Trim weight on the floor of a ball-shaped robot, which must roll upright after a fall. At least 50 g, as low as possible.

Origin: floor level, on the axis of a moulded boss; y rearward, z up.
- Boss: 6.0 mm across, 6.2 at its foot, 8.3 high, cored for a 2.9 mm screw.
- Ahead: a wall at y -9.1; posts, 5.1 mm across, at x ±9.5, y -4.5; a cover at z 12 above them.
- Live 5 V strips from x ±14.5 outward, up to y 4.5; floor openings there end at y 9.
- Ribs: inner faces at x ±25.7, from y 5.2 back.
- Round housing: radius 15.0 about y 44.
- The floor curves up at radius 38.3 about y 2.
- Battery: 10.9 mm radius, lying across at y 17.6, z 14.5; not to be touched.
- 50,000 a year.

The free floor is an odd outline between posts, strips and ribs, and the weight has to fill it. Pressed and sintered iron powder takes any outline in one stroke, with no machining. About 7.7 cm³ at 6.8 g/cm³ gives 52 g.

Seen from above, a narrow nose passes between the posts, a neck between the live strips, and a wide tail fills the space between the ribs and round the housing. The nose and most of the neck are 11.5 mm high. The rest is 4.1 mm, with a trough that stays 0.7 mm off the battery. The trough sets that height: a curved groove from a punch's face should take no more than about 30%, because powder hardly flows sideways and the density would differ too much. Here it is 1.2 mm deep, or 29%. A rest of 5.8 mm would bring the weight to 59 g, but the trough would take 2.9 mm out of it, or 50%.

A pocket, 6.5 mm wide and 8.5 deep, drops over the boss. It is 0.2 mm deeper than the boss is high, so the screw pulls the weight onto the floor and not onto the boss. The ribs, 0.4 mm away on each side, stop it from turning, so one screw is enough. Corners are rounded by 1 mm for the punches, and paint insulates it from the strips.

The model, in build123d:

```python
"""Ballast.  The origin is the ball's centre: the floor lies at z -58, and the boss's axis at y -2.
A screw draws it onto the floor, the ribs keep it from turning,
and its saddle stands clear of the cells. The paint insulates it."""

import math
from build123d import *

WALL = 2.0
BELLY_Z = -60.0
FLOOR_Z = BELLY_Z + WALL
DRAFT = 0.6
CASTER_Y = 42.0
CELL_R, CELL_PITCH, PACK_L, PACK_SLOPE = 10.9, 21.3, 73.0, 45
FRONT_CELL = Vector(0, 15.6, -43.5)
PACK_WAY = Vector(0, math.cos(math.radians(PACK_SLOPE)), math.sin(math.radians(PACK_SLOPE)))
REAR_CELL = FRONT_CELL + PACK_WAY * CELL_PITCH
BALLAST_H, BALLAST_SADDLE_H, BALLAST_STEP_Y, BALLAST_CORNER_R = 11.5, 4.1, 4.2, 1.0  # the trough takes under 30% of the saddle's height
BALLAST_STEPS = [(6.5, -10.6), (13.3, -3.5), (25.3, 7.0)]  # half width, and the y from which it holds
BALLAST_END_Y, BALLAST_RIM_R, BALLAST_BAY_R, BALLAST_CELL_PLAY = 32.0, 37.6, 15.5, 0.7
BALLAST_SCREW_Y = -2.0
BALLAST_SEAT_T = 3.0
BALLAST_POCKET_D = 6.5
LARGE_CLEAR = 3.3
X = Vector(1, 0, 0)
Z = Vector(0, 0, 1)
STANDING = (Align.CENTER, Align.CENTER, Align.MIN)
CUT, KEEP = Mode.SUBTRACT, Mode.INTERSECT


def tan(degrees):
    return math.tan(math.radians(degrees))


def peg(tip, way, length, d, mode=Mode.ADD, draft=DRAFT):
    """A round boss or hole, d across at its tip, that widens by the draft along way."""
    with Locations(Plane(tip, z_dir=way)):
        if draft:
            Cone(d / 2, d / 2 + length * tan(draft), length, align=STANDING, mode=mode)
        else:
            Cylinder(d / 2, length, align=STANDING, mode=mode)


def hole(mouth, way, depth, d):
    """A straight cored hole."""
    peg(mouth, way, depth, d, CUT, 0)


def outline(points, plane=Plane.XY, r=0.0):
    """A sketch through corner points."""
    with BuildSketch(plane) as shape:
        with BuildLine():
            Polyline(*points, close=True)
        make_face()
        if r:
            fillet(shape.vertices(), r)
    return shape.sketch


def pack_outline(play):
    """The battery's section across x."""
    with BuildSketch(Plane((FRONT_CELL + REAR_CELL) / 2, x_dir=PACK_WAY, z_dir=X)) as shape:
        SlotCenterToCenter(CELL_PITCH, 2 * (CELL_R + play))
    return shape.sketch


def ballast_outline():
    """Its nose lies between the posts, its neck between the live strips, and its tail round the housing."""
    ends = [y for _, y in BALLAST_STEPS[1:]] + [BALLAST_END_Y]
    side = [(x, y) for (x, start), end in zip(BALLAST_STEPS, ends) for y in (start, end)]
    with BuildSketch() as plan:
        add(outline([*side, *[(-x, y) for x, y in side[::-1]]]))
        Circle(BALLAST_RIM_R, mode=KEEP)
        with Locations((0, CASTER_Y)):
            Circle(BALLAST_BAY_R, mode=CUT)
        fillet(plan.vertices(), BALLAST_CORNER_R)
    return Plane.XY.offset(FLOOR_Z) * plan.sketch


foot = Vector(0, BALLAST_SCREW_Y, FLOOR_Z)
with BuildPart() as ballast:
    extrude(ballast_outline(), amount=BALLAST_H)
    with Locations((0, BALLAST_STEP_Y, FLOOR_Z + BALLAST_SADDLE_H)):
        Box(PACK_L, BALLAST_END_Y, BALLAST_H, align=(Align.CENTER, Align.MIN, Align.MIN), mode=CUT)
    extrude(pack_outline(BALLAST_CELL_PLAY), amount=PACK_L, both=True, mode=CUT)
    # pocket for the shell's boss, with its lead-in
    hole(foot, Z, BALLAST_H - BALLAST_SEAT_T, BALLAST_POCKET_D)
    peg(foot + Z * 0.5, -Z, 0.5, BALLAST_POCKET_D, CUT, 45)
    hole(foot, Z, BALLAST_H, LARGE_CLEAR)

result = ballast.part
```
